- Pump wheel of the port water jet on a rescue buoy; 1,000 a year.
- Stations in mm, increasing aft:
  - fixed motor nose, 34 mm across, ends at 164
  - throat 90.6 mm across at 176, narrowing to 90 at 205; the casing can sit up to 0.5 mm off centre
  - retaining collar, 18 mm across, bears at 202
  - fixed vanes on a 34 mm hub from 205
- Shaft 8 mm, with a slotted spring pin of 3 x 20 mm across it at 168; outside the shaft the pin springs open, to 3.5 mm at most.
- It turns anticlockwise seen from astern, at 5,500 rpm, and should pass about 18 litres a second. Torque 1.25 N m, 2.5 at peak.
- Salt water with some sand and weed; it also runs astern.

Flow sets the pitch. The annulus between hub and throat is about 5,500 mm², and 42 mm of pitch at 92 turns a second passes 21 litres a second without slip, which leaves room for 18.

Twisted blades by the thousand call for moulding, and glass-filled nylon is stiff and does not corrode. There are three blades, each wrapping 96 degrees. That is less than a third of a turn, so they don't overlap and the mould opens straight, without slides. The hub drafts away from a parting that follows the blades.

At 87 mm across, the tips clear the throat by about 1.7 mm, and by more than 1 mm with the casing off centre.

The hub is cored to a 3 mm shell and a 3 mm web, to avoid sink. The pin lies in a slot in the front; at peak torque it presses there with about 10 MPa. The pin's free ends spring open to between 3.3 and 3.5 mm, so a slot cut for 3 mm, 3.2 mm wide at its mouth and 3.1 mm at its floor, wouldn't slide on. This one is 3.7 mm wide at its mouth and 3.6 mm at its floor, between 2.2 mm walls. It is 4.8 mm deep; at 4.5 mm the widest pin would hold the wheel 0.25 mm too far aft, where the collar bears. Ahead thrust goes from the web straight onto the pin.

The part in FreeCAD (millimetres):

```python
"""Port impeller."""

import math
import FreeCAD as App
import Part
from FreeCAD import Vector

PORT = -1
NOSE_D = 34
PIN_FREE_D = 3.5  # the 3 mm pin's ends at their widest, sprung open outside the shaft
PIN_S = 168
IMPELLER_D = 87  # the tips clear the throat by 1 with all play taken up
IMPELLER_S, RETAINER_S, BLADES, BLADE_S, BLADE_WRAP, PITCH = 165, 202, 3, 178, 96, 42
BLADE_ROOT, BLADE_TIP, BLADE_EDGE, BLADE_LAND = 4, 2.2, 1.2, 2  # thicknesses along the axis; degrees of hub beyond a blade
DRAFT = math.tan(math.radians(0.6))


def at_angle(r, degrees, z=0):
    return Vector(r * math.cos(math.radians(degrees)), r * math.sin(math.radians(degrees)), z)


def blade_height(angle):
    return BLADE_S + PITCH * angle / 360


def parting_runs():
    """Rows (angle, station) of the impeller's parting: up along each blade, and down again before the next."""
    step, first, last = 360 / BLADES, -BLADE_LAND, BLADE_WRAP + BLADE_LAND
    up = [(first + (last - first) * k / 10, blade_height(first + (last - first) * k / 10)) for k in range(11)]
    down = [(last + (step + first - last) * k / 4, blade_height(last + (first - last) * k / 4)) for k in range(5)]
    return [[(angle + n * step, z) for angle, z in run] for n in range(BLADES) for run in (up, down)]


def swept_round(hand, sections):
    """A loft through (angle, outline) sections in planes through the axis."""
    wires = [Part.makePolygon([at_angle(r, hand * angle, z) for r, z in outline + outline[:1]]) for angle, outline in sections]
    return Part.makeLoft(wires, True, False, False, 8)


def impeller_blades(hand):
    sections = []
    for k in range(13):
        z, swell = blade_height(BLADE_WRAP * k / 12), math.sin(math.pi * k / 12)
        root, tip = ((BLADE_EDGE + (t - BLADE_EDGE) * swell) / 2 for t in (BLADE_ROOT, BLADE_TIP))
        sections.append((BLADE_WRAP * k / 12, [(NOSE_D / 2 - 1.5, z - root), (IMPELLER_D / 2, z - tip), (IMPELLER_D / 2, z + tip),
                                               (NOSE_D / 2 - 1.5, z + root)]))
    return [swept_round(hand, [(angle + 360 * n / BLADES, outline) for angle, outline in sections]) for n in range(BLADES)]


def tapered_ring(outer, inner, z, depth, taper, direction):
    """A ring that gets thinner from both sides along its direction."""
    d = depth * math.tan(math.radians(taper))
    base = Vector(0, 0, z)
    return Part.makeCone(outer, outer - d, depth, base, direction).cut(Part.makeCone(inner, inner + d, depth, base, direction))


def tapered_block(length, width, z, height, taper):
    """A block centred on the axis, narrowing upwards by the taper on each side."""
    d = height * math.tan(math.radians(taper))
    x, y = length / 2, width / 2
    block = Part.makeWedge(-x, 0, -y, -y + d, -x + d, x, height, y, y - d, x - d)
    return block.rotated(Vector(0, 0, 0), Vector(1, 0, 0), 90).translated(Vector(0, 0, z))


HUB_SHELL, HUB_BOSS, HUB_BORE, HUB_WEB_S = 14, 7, 8.1, PIN_S + PIN_FREE_D / 2 + 0.05  # radii of the hub's shell (inside) and boss, diameter of its bore, station of its web
hand = PORT
UP, DOWN = Vector(0, 0, 1), Vector(0, 0, -1)

r = NOSE_D / 2
low, high = IMPELLER_S - 1, RETAINER_S + 1  # the hub is made overlong, then trimmed flat


def rim(z):
    return [(HUB_SHELL - 2, low), (r - DRAFT * (z - low), low), (r, z), (r - DRAFT * (high - z), high), (HUB_SHELL - 2, high)]


shell = [swept_round(hand, [(angle, rim(z)) for angle, z in run]) for run in parting_runs()]  # its draft falls away from the parting
blades = impeller_blades(hand)
core = Part.makeCylinder(HUB_SHELL - 1, high - low, Vector(0, 0, low))
wheel = core.multiFuse(shell + blades)
wheel = wheel.common(Part.makeCylinder(IMPELLER_D, RETAINER_S - IMPELLER_S, Vector(0, 0, IMPELLER_S)))

wheel = wheel.cut(tapered_ring(HUB_SHELL, HUB_BOSS, RETAINER_S, RETAINER_S - HUB_WEB_S - 3, 0.6, DOWN))

web_depth = HUB_WEB_S - IMPELLER_S
pockets = tapered_ring(HUB_SHELL, HUB_BOSS, IMPELLER_S, web_depth, 1, UP)
pockets = pockets.cut(tapered_block(3 * HUB_SHELL, PIN_FREE_D + 4.6, IMPELLER_S, web_depth, -1))
wheel = wheel.cut(pockets)

# the cross pin drives in this slot
wheel = wheel.cut(tapered_block(2 * HUB_SHELL - 1, PIN_FREE_D + 0.2, IMPELLER_S, web_depth, 0.6))
wheel = wheel.cut(Part.makeCylinder(HUB_BORE / 2, high - low, Vector(0, 0, low)))

result = wheel.removeSplitter()
Part.show(result)
```
